Lower half of one claw jaw for a toy reacher. Datum: pivot axis, z = 0 the joint plane, jaw shut, x along the line where the two jaws meet; this jaw lies on +y.

- Turns 43° on a fixed post, 8 mm thick at z = 0 and widening 0.5° a side downwards. The head's ear is at z = −13.45.
- The other jaw's hub, 38 mm across, fills the pivot from z = −6.7 to 6.7.
- A steel pin, 3 x 20 mm, centred on z = 0, drives the jaw from 13 mm out at −111.5°. Force: up to 75 N.
- A soft pad grips at x = 80.7. Its neck, 3 mm long and 9 mm high, is centred at x = 79.7, between a face at y = 2.4 and a foot at y = 3.6.
- The upper half has sockets 4.7 mm wide, 1.8 mm deep, at (20, 19.7) and (65.7, 25.8), for 2.2 mm tapping screws.
- Shut, the two jaws must leave room for a 40 mm ball.
- 200,000 a year.

The other hub occupies the middle of the pivot, so this half carries a cheek that passes below it. The cheek starts at z = −6.95 and its raised disc ends at −13.2, which leaves 0.25 mm to the hub and to the ear. The bore is 0.3 mm wider than the post and follows its draft.

The pin's end sits in a blind socket, in contact over about 2.5 mm. Half of 75 N on 3 × 2.5 mm gives 5 MPa, low enough for ABS. Two ribs tie the socket to the cheek's rim.

Inside, the arm is cut to a 27.6 mm radius. With its partner it leaves 46 mm of height for the ball. Outside it is angular, and it thins towards the tip by 2.3°. A slot in the 1.2 mm tip wall takes half the pad's neck, and the upper half traps the rest.

The shell is injection moulded with a straight draw. Its two screw bosses stand 1.8 mm over the joint and locate the upper half.

The part in build123d (millimetres):

```python
"""Left jaw body, drawn above the joint plane at z = 0 and mirrored below it at the end."""

from functools import cache
from math import atan2, degrees, radians, tan
from build123d import *

WALL = 1.2
RIB = 1.0  # at its free edge, the thinnest that fills safely
TIE_FOOT = 0.5  # a rib ends this far above the seam unless told otherwise; the pin socket's two end at the cheek's underside
DRAFT = 1.0
PIN_DRAFT = 0.5  # ribs, pins and bores
RELIEF_DRAFT = 15  # the flanks of low rims, rings and discs
PLAY = 0.25  # between faces that slide
SEAT_PLAY = 0.15  # round pieces in a seat, the bore on the post, and the pad's neck
END_PLAY = 0.4  # at the ends of pieces that are cut to length
LEAD_IN = 0.3
SMALLEST_R, ROOF_R = 0.6, 0.35  # inside corners, upright and under a roof
WELL_D, WELL_BOSS_D = 4.4, 6.8
PILOT_D, PILOT_BOSS_D, SCREW_HOLE_D = 1.8, 4.4, 2.4
SEAT_T = 1.4  # the floor under a screw's head
SPIGOT_H = 1.8  # each pilot boss stands this far over the seam, in a socket under the well
SCREW_SEAT = SPIGOT_H + SEAT_T
EAR_UNDER = 13.45
POST_D = 8
JAW_SWING = 43
JAW_ROOT_Y, JAW_TIP_Y = 1, 2.4
JAW_BACK = [(86.5, JAW_TIP_Y), (70.7, 31.2), (33.2, 41.8), (-2, 15)]  # tip, elbow, heel, and on into the hub
JAW_BITE_AT, JAW_BITE_R = (49.1, -4.3), 27.6
JAW_H, JAW_TAPER = 11.6, 2.3  # half thickness at the pivot; the faces close in towards the tip by this angle
JAW_CORNER, JAW_EDGE, JAW_RIM_W, JAW_RIM_H = 1.2, 0.6, 1.5, 0.3
JAW_SCREWS = [(20, 19.7), (65.7, 25.8)]
HUB_R, HUB_GAP, HUB_EDGE = 19, 0.4, 0.8
DRUM_H, CHEEK_H, CHEEK_DISC_R, CHEEK_DISC_H = 6.7, 12, 15, EAR_UNDER - PLAY
CHEEK_UNDER = DRUM_H + PLAY
SLEEVE_D = POST_D + 3
PIN_D, PIN_R, PIN_LEAD, PIN_SOCKET_D = 3, 13, JAW_SWING / 2, 6.4  # drive pins; open, they stand PIN_LEAD degrees ahead of the pivot
LONG_PIN_L = 20
PIN_ANGLE = PIN_LEAD - 90 - JAW_SWING
PAD_X = 80.7
PAD_NECK, PAD_ROOT_X = (3, 9), -1  # (length, height) and place of the T root's neck


def lean(height, angle=DRAFT):
    return height * tan(radians(angle))


def post_d(z):
    return POST_D - 2 * lean(z, PIN_DRAFT)


def rounded(corners, inset=0):
    """An outline from its corners (x, y, radius), which run anticlockwise, or the line that lies inset within it."""
    points, radii = [], []
    for before, (x, y, radius), after in zip(corners[-1:] + corners[:-1], corners, corners[1:] + corners[:1]):
        come, go = Vector(x - before[0], y - before[1]).normalized(), Vector(after[0] - x, after[1] - y).normalized()
        points.append(Vector(x, y) + Vector(0, 0, 1).cross(come + go) * (inset / (1 + come.dot(go))))
        radii.append(radius and max(radius - inset * (1 if come.cross(go).Z > 0 else -1), SMALLEST_R))
    with BuildSketch() as outline:
        Polygon(*points, align=None)
        for point, radius in zip(points, radii):
            if radius:
                fillet(outline.vertices().sort_by_distance(point)[0], radius)
    return outline.sketch


def rectangle(x0, x1, y0, y1, radius=0):
    return rounded([(x, y, radius) for x, y in ((x0, y0), (x1, y0), (x1, y1), (x0, y1))])


def prism(sketch, z0, z1, angle=DRAFT):
    """The outline at z0, drafted in towards z1; a negative angle flares it."""
    with BuildPart() as solid:
        extrude(sketch.moved(Pos(Z=z0)), amount=z1 - z0, dir=(0, 0, 1))
        draft(solid.faces().filter_by(Axis.Z, reverse=True), Plane.XY.offset(z0), angle)
    return solid.part


def rib(x0, x1, y0, y1, z0, z1):
    """A rib that hangs from a shell's roof down to z0."""
    return prism(rectangle(x0, x1, y0, y1), z0, z1, -PIN_DRAFT)


def tie(start, end, top, foot=TIE_FOOT, width=RIB):
    """A rib between two points, which hangs down to its foot."""
    run = Vector(end) - Vector(start)
    return rib(0, run.length, -width / 2, width / 2, foot, top).moved(Pos(*start) * Rot(Z=degrees(atan2(run.Y, run.X))))


def turned(*steps):
    """A round feature about z, from its (diameter, z) upwards."""
    with BuildPart() as solid:
        with BuildSketch(Plane.XZ):
            Polygon((0, steps[0][1]), *[(d / 2, z) for d, z in steps], (0, steps[-1][1]), align=None)
        revolve(axis=Axis.Z)
    return solid.part


def peg(d, z0, z1, angle=DRAFT):
    """A drafted cylinder, d across at z0; a negative angle flares it."""
    return turned((d, z0), (d - 2 * lean(z1 - z0, angle), z1))


def screw_well(seat, top, extra=0):
    """The well that a screw's head lies in."""
    return peg(WELL_D + 2 * extra, seat - extra, top + 1, -PIN_DRAFT)


def add_well_bosses(places, inside, top):
    """Screw side: a boss with a socket for the pilot boss, a clearance hole and a well."""
    socket = PILOT_BOSS_D + 2 * SEAT_PLAY
    for x, y in places:
        add(peg(WELL_BOSS_D, 0, top, -PIN_DRAFT).moved(Pos(x, y)) & inside)
    with Locations(*places):
        add(turned((socket + 2 * LEAD_IN, 0), (socket + 0.05, LEAD_IN), (socket, SPIGOT_H), (SCREW_HOLE_D, SPIGOT_H),
                   (SCREW_HOLE_D, SCREW_SEAT)), mode=Mode.SUBTRACT)
        add(screw_well(SCREW_SEAT, top), mode=Mode.SUBTRACT)


def add_pilot_bosses(places, inside, room, top, spigot=SPIGOT_H):
    """Plain side: a boss that stands over the seam, cored down to the roof for the screw."""
    boss = turned((PILOT_BOSS_D - 2 * LEAD_IN, -spigot), (PILOT_BOSS_D, LEAD_IN - spigot), (PILOT_BOSS_D + 2 * lean(top + spigot, PIN_DRAFT), top))
    pilot = turned((PILOT_D + 2 * LEAD_IN, -spigot), (PILOT_D, LEAD_IN - spigot), (PILOT_D - 2 * lean(top + spigot, PIN_DRAFT), top))
    for x, y in places:
        add(boss.moved(Pos(x, y)) & inside)
        add(pilot.moved(Pos(x, y)) & room, mode=Mode.SUBTRACT)


def over_seam(solid, depth=SPIGOT_H + 1):
    """A shell's room, carried on past the seam so that the bosses may stand over it."""
    with BuildPart() as whole:
        add(solid)
        extrude(whole.faces().sort_by(Axis.Z)[0], amount=depth)
    return whole.part


def jaw_outline(inset=0, hub_r=HUB_R + HUB_GAP, corner=SMALLEST_R):
    """Angular outside, round inside, and hollowed for the hub."""
    deep, step_x = inset + corner, JAW_BITE_AT[0]
    with BuildSketch() as outline:
        add(rounded([(x, y, 0) for x, y in [(0, JAW_ROOT_Y), (step_x, JAW_ROOT_Y), (step_x, JAW_TIP_Y), *JAW_BACK]], deep))
        with Locations(JAW_BITE_AT):
            Circle(JAW_BITE_R + deep, mode=Mode.SUBTRACT)
        Circle(hub_r + deep, mode=Mode.SUBTRACT)
        offset(amount=corner)
    return outline.sketch


def jaw_face(depth=0):
    return Plane((0, 0, JAW_H - depth), z_dir=(lean(1, JAW_TAPER), 0, 1))


@cache
def arm_body(inset=0):
    """A jaw's arm, which runs a little into the hub, or what lies this far inside its skin."""
    outline = jaw_outline(inset) if inset else jaw_outline(0, HUB_R - WALL / 2, JAW_CORNER)
    with BuildPart() as body:
        add(prism(outline, 0, JAW_H))
        split(bisect_by=jaw_face(inset and inset + JAW_RIM_H), keep=Keep.BOTTOM)
        fillet(body.faces().sort_by(Axis.Z)[-1].edges(), ROOF_R if inset else JAW_EDGE)
    return body.part


def pad_slot():
    x, (length, height) = PAD_X + PAD_ROOT_X, PAD_NECK
    return prism(rectangle(x - (length + SEAT_PLAY) / 2, x + (length + SEAT_PLAY) / 2, JAW_TIP_Y - 1, JAW_TIP_Y + WALL + 1), 0, (height + SEAT_PLAY) / 2)


@cache
def arm_shell():
    with BuildPart() as shell:
        add(arm_body())
        add(arm_body(WALL), mode=Mode.SUBTRACT)
        # A sunken panel leaves a rim round the face
        with BuildPart(mode=Mode.SUBTRACT):
            add(prism(jaw_outline(JAW_RIM_W), JAW_H / 2, JAW_H, -DRAFT))
            split(bisect_by=jaw_face(JAW_RIM_H))
        add(pad_slot(), mode=Mode.SUBTRACT)
    return shell.part


def on_pin_circle(angle=PIN_ANGLE):
    return Rot(Z=angle) * Pos(PIN_R, 0)


def add_jaw_fastening(cover, under, roof, pin_l):
    """The screws' bosses, and the blind socket for one end of the drive pin, with two ribs to the hub's rim."""
    inside, floor, socket = arm_body(WALL / 2), pin_l / 2 + END_PLAY, PIN_D + SEAT_PLAY
    mouth, reach = socket + 2 * lean(floor - under, PIN_DRAFT), HUB_R - PIN_R - WALL
    if cover:
        add_well_bosses(JAW_SCREWS, inside, JAW_H)
    else:
        add_pilot_bosses(JAW_SCREWS, over_seam(inside), over_seam(arm_body(WALL)), JAW_H)
    with Locations(on_pin_circle()):
        add(peg(PIN_SOCKET_D, under, roof + WALL / 2, -PIN_DRAFT))
        add([tie((0, 0), (reach, side * reach), roof + WALL / 2, under) for side in (1, -1)])
        add(turned((mouth + 2 * LEAD_IN, under), (mouth, under + LEAD_IN), (socket, floor)), mode=Mode.SUBTRACT)


def hub_bore(cover, z0, z1, extra=0):
    """It follows the post's draft."""
    way, wide = 1 if cover else -1, 2 * (SEAT_PLAY + extra)
    mouth = 0 if extra else LEAD_IN
    d0, d1 = post_d(way * z0) + wide, post_d(way * z1) + wide
    return turned((d0 + 2 * mouth, z0), (d0, z0 + LEAD_IN), (d1, z1)) if cover else turned((d0, z0), (d1, z1 - LEAD_IN), (d1 + 2 * mouth, z1))


def drum_room():
    """What the left jaw leaves free for the right one's drum."""
    return peg(2 * (HUB_R + HUB_GAP + lean(CHEEK_UNDER)), 0, CHEEK_UNDER)


cover = False

roof = CHEEK_H - WALL
with BuildPart() as half:
    add(arm_shell())
    add(drum_room(), mode=Mode.SUBTRACT)
    with BuildPart():
        add(peg(2 * HUB_R, CHEEK_UNDER, CHEEK_H))
        fillet(faces().sort_by(Axis.Z)[-1].edges(), HUB_EDGE)
        add(peg(2 * CHEEK_DISC_R, CHEEK_H, CHEEK_DISC_H, RELIEF_DRAFT))
        add(peg(2 * (HUB_R - WALL), CHEEK_UNDER, roof), mode=Mode.SUBTRACT)
        add(peg(2 * (CHEEK_DISC_R - WALL), roof, CHEEK_DISC_H - WALL, RELIEF_DRAFT)
            - peg(PIN_SOCKET_D + 1, roof, CHEEK_DISC_H, -RELIEF_DRAFT).moved(on_pin_circle()), mode=Mode.SUBTRACT)
    add(peg(SLEEVE_D, CHEEK_UNDER, CHEEK_DISC_H - WALL, -DRAFT))
    add(hub_bore(cover, CHEEK_UNDER, CHEEK_DISC_H), mode=Mode.SUBTRACT)
    add_jaw_fastening(cover, CHEEK_UNDER, roof, LONG_PIN_L)
    if not cover:
        mirror(about=Plane.XY, mode=Mode.REPLACE)

result = half.part
```
